- Visible top cover over the front of a wheeled robot's base. 200 a year, indoors.
- Datum: floor under the neck; x left, y back, z up, in mm.
- Base shell below: top at z 222, level forward to y -40, then falling on a 300 radius to the nose at y -300. Its walls stand 178 either side at the top.
- Six support posts at x ±159, y 70, -50 and -190. Their tops stand 16.85 above the shell where it is level, and about 14 square to it at y -190. They are bonded to this part.
- A fixed collar hangs over it at z 243. It is 254 across, centred on the datum, and cut straight in front at y -28.
- A lidar, 76 across, stands at (0, -70). Four 7 mm hexagon posts stand at (±92, -19) and (±98, 78).
- Cover and base nose move back 5 as a bumper, and slide off forwards for service. The rear cover starts at y 85.25.
- On the slope, at y -212, z 188: a detector with an 11 mm stem in the middle, and sonars for 18 mm holes at x ±103.

The cover is wide, thin and lightly loaded, and 200 a year suits vacuum forming. I use 3 mm ABS, routed and painted gold. With the posts' 0.15 bond line its top lies at z 242, 1 mm under the collar.

A 12 mm wide bevel runs round the edge and meets the top in a 9 mm radius, because a sharp crease does not form true.

The opening follows from the movement. It is a 224 circle, cut straight at y -29. A 79 mm slot runs forward round the lidar, with 5 mm of extra length for the bumper's travel. Toward the rear the opening narrows to 208 and runs out through the rear edge, so the part slides off forwards past the rear posts.

The rear edge ends at y 80.25, which leaves 5 mm to the rear cover. The slope has a 12 mm hole for the detector's stem and two of 18 for the sonars.

The model, in build123d:

```python
"""Deck."""

import math
from functools import cache
from build123d import *

WALL = 3  # of formed ABS
DRAFT = 3
SEAM = 0.25  # the rear cover starts so far behind the parting
THROUGH = 234  # a cut so deep passes any shell
GROUND = 30  # floor to the lower edge of the shells
BASE_PLAN = (188, -300, 268)  # half width, nose, tail
NOSE_R, NOSE_CORNER, TAIL_CORNER = 560, 85, 110
LEDGE_Z = 222
HOOD_Y, HOOD_R = (-40, 150), (300, 130)  # the top is level between these, and falls on these radii
BUMPER_TRAVEL = 5  # the whole nose is the bumper: shell and deck slide back so far
DECK_PLAN = (179, -295, 256)
DECK_RISE, DECK_RIM, DECK_LIP, DECK_HOLE = 20, 12, 9.5, 224  # over the ledge; its bevel's width; its edge's height; the waist opening
DECK_Z, DECK_CREST_R = LEDGE_Z + DECK_RISE, 9  # the bevel rounds into the top
DECK_SEAM, DECK_GATE, DECK_NOTCH = 85, 104, (20, 138)  # the parting to the rear cover; half width of the opening there; width and end of a notch that only the rear cover has
DOME_ANGLE = 35
DECK_SONAR_X = 103
DECK_SONAR_HOLE = 18
LIDAR_Y = -70
LIDAR_D = 76
COLLAR_FRONT = -28
UP = (0, 0, 1)
BACK = (0, 1, 0)
SIDES = (1, -1)


def tan(degrees):
    return math.tan(math.radians(degrees))


DOME_AT = Pos(0, HOOD_Y[0], DECK_Z - HOOD_R[0]) * Rot(DOME_ANGLE, 0, 0) * Pos(0, 0, HOOD_R[0])


def holes(places, diameter, depth=None):
    """Holes in the piece being built, so deep to both sides of each place."""
    with Locations(*places):
        Hole(diameter / 2, depth)


def sunk(rows, wall, closed=False):
    """The rows of a surface, moved in by wall along its normals."""
    def way(line, k, wraps):
        before, after = (line[k - 1], line[(k + 1) % len(line)]) if wraps else (line[max(k - 1, 0)], line[min(k + 1, len(line) - 1)])
        return sum((step.normalized() for step in (line[k] - before, after - line[k]) if step.length), Vector())

    columns = list(zip(*rows))
    return [[p - way(row, j, closed).cross(way(columns[j], i, False)).normalized() * wall for j, p in enumerate(row)] for i, row in enumerate(rows)]


def curve(points, closed=False):
    return Edge.make_spline(points, periodic=closed, parameters=list(range(len(points) + closed)))


def keep(x=(-999, 999), y=(-999, 999), z=(-999, 1999)):
    """Trims the piece being built to these limits."""
    add(Solid.make_box(x[1] - x[0], y[1] - y[0], z[1] - z[0], Plane((x[0], y[0], z[0]))), mode=Mode.INTERSECT)


def plan(inset=0, z=0, sizes=BASE_PLAN):
    half, nose, tail = sizes[0] - inset, sizes[1] + inset, sizes[2] - inset
    corner = sizes[1] + NOSE_R - math.sqrt((NOSE_R - inset) ** 2 - half ** 2)
    with BuildSketch(Plane.XY.offset(z)) as outline:
        with BuildLine():
            ThreePointArc((-half, corner), (0, nose), (half, corner))
            Polyline((half, corner), (half, tail), (-half, tail), (-half, corner))
        make_face()
        fillet(outline.vertices().group_by(Axis.Y)[0], NOSE_CORNER - inset)
        fillet(outline.vertices().group_by(Axis.Y)[-1], TAIL_CORNER - inset)
    return outline.sketch


def hood_height(y):
    drops = [r - math.sqrt(r * r - max(past, 0) ** 2) for r, past in zip(HOOD_R, (HOOD_Y[0] - y, y - HOOD_Y[1]))]
    return LEDGE_Z - sum(drops)


def border(shell):
    return [edge for edge in shell.edges() if sum(edge in face.edges() for face in shell.faces()) == 1]


def hood(top, wall):
    """All that lies under the side view of the base."""
    with BuildPart() as body:
        with BuildSketch(Plane.YZ) as side:
            front, back = HOOD_Y[0] - HOOD_R[0] + wall, HOOD_Y[1] + HOOD_R[1] - wall
            Polygon((front, -top), (back, -top), (back, top - wall), (front, top - wall), align=None)
            for y, radius in zip((front, back), HOOD_R):
                fillet(side.vertices().sort_by_distance((y, top, 0))[0], radius - wall)
        extrude(amount=THROUGH, both=True)
    return body.part


@cache
def deck_body(wall):
    outline = plan(sizes=DECK_PLAN).wire()
    spokes = [(outline @ (k / 96), (outline % (k / 96)).cross(Vector(UP))) for k in range(96)]
    if spokes[0][0].dot(spokes[0][1]) < 0:
        spokes = [(point, -way) for point, way in spokes[::-1]]
    rim = []
    for inset in (-6, DECK_RIM + 4):
        rise = DECK_LIP + (DECK_RISE - DECK_LIP) * inset / DECK_RIM
        rim.append([p + Vector(0, 0, hood_height(p.Y) + rise) for p in (point - way * inset for point, way in spokes)])
    low, high = sunk(rim, wall, closed=True)
    skirt = [Vector(p.X, p.Y, GROUND + wall) + way * (p.Z - GROUND) * tan(DRAFT + 1) for p, (_, way) in zip(low, spokes)]
    lid = [Vector(p.X, p.Y, DECK_Z + 20) for p in high]
    with BuildPart() as body:
        add(Solid.make_loft([Wire([curve(ring, True)]) for ring in (skirt, low, high, lid)], ruled=True))
        add(hood(DECK_Z, wall), mode=Mode.INTERSECT)
        top = Shell([face for face in body.faces() if face.geom_type != GeomType.BSPLINE and face.normal_at().Z > 0])
        fillet(border(top), DECK_CREST_R - wall)
    return body.part


def deck_opening(end):
    """It ends at the collar, but for a close way for the lidar, and a notch that only the rear cover has; each half of the deck slides off past all that stands in it."""
    with BuildSketch() as opening:
        with Locations(Rot(0, 0, -90)):
            Circle(DECK_HOLE / 2)
        split(bisect_by=Plane((0, COLLAR_FRONT - 1, 0), z_dir=BACK))
        fillet(opening.vertices().group_by(Axis.Y)[0], 12)
        with Locations((0, (LIDAR_Y - BUMPER_TRAVEL) / 2)):
            SlotCenterToCenter(BUMPER_TRAVEL - LIDAR_Y, LIDAR_D + 3, rotation=90)
        if end < 0:
            Rectangle(2 * DECK_GATE, DECK_HOLE, align=(Align.CENTER, Align.MIN))
        else:
            with Locations((0, DECK_NOTCH[1] / 2)):
                SlotOverall(DECK_NOTCH[1], DECK_NOTCH[0], rotation=90)
    return opening.sketch


def deck_shell(end):
    """With the opening that it has before (end -1) or behind (1) the seam."""
    with BuildPart() as deck:
        extrude(plan(z=GROUND + 10, sizes=DECK_PLAN), amount=DECK_Z, dir=UP)
        add(deck_body(0), mode=Mode.INTERSECT)
        add(deck_body(WALL), mode=Mode.SUBTRACT)
        extrude(deck_opening(end), amount=DECK_Z + WALL, dir=UP, mode=Mode.SUBTRACT)
    return deck.part


def way(frame, x=0, y=0, z=1):
    return [round(v, 5) for v in (frame * Pos(x, y, z)).position - frame.position]


with BuildPart() as deck:
    add(deck_shell(-1))
    keep(y=(-999, DECK_SEAM + SEAM - BUMPER_TRAVEL))
    holes([DOME_AT], 12, 6)
    holes([DOME_AT * Pos(side * DECK_SONAR_X, 0) for side in SIDES], DECK_SONAR_HOLE, 6)

result = deck.part
```
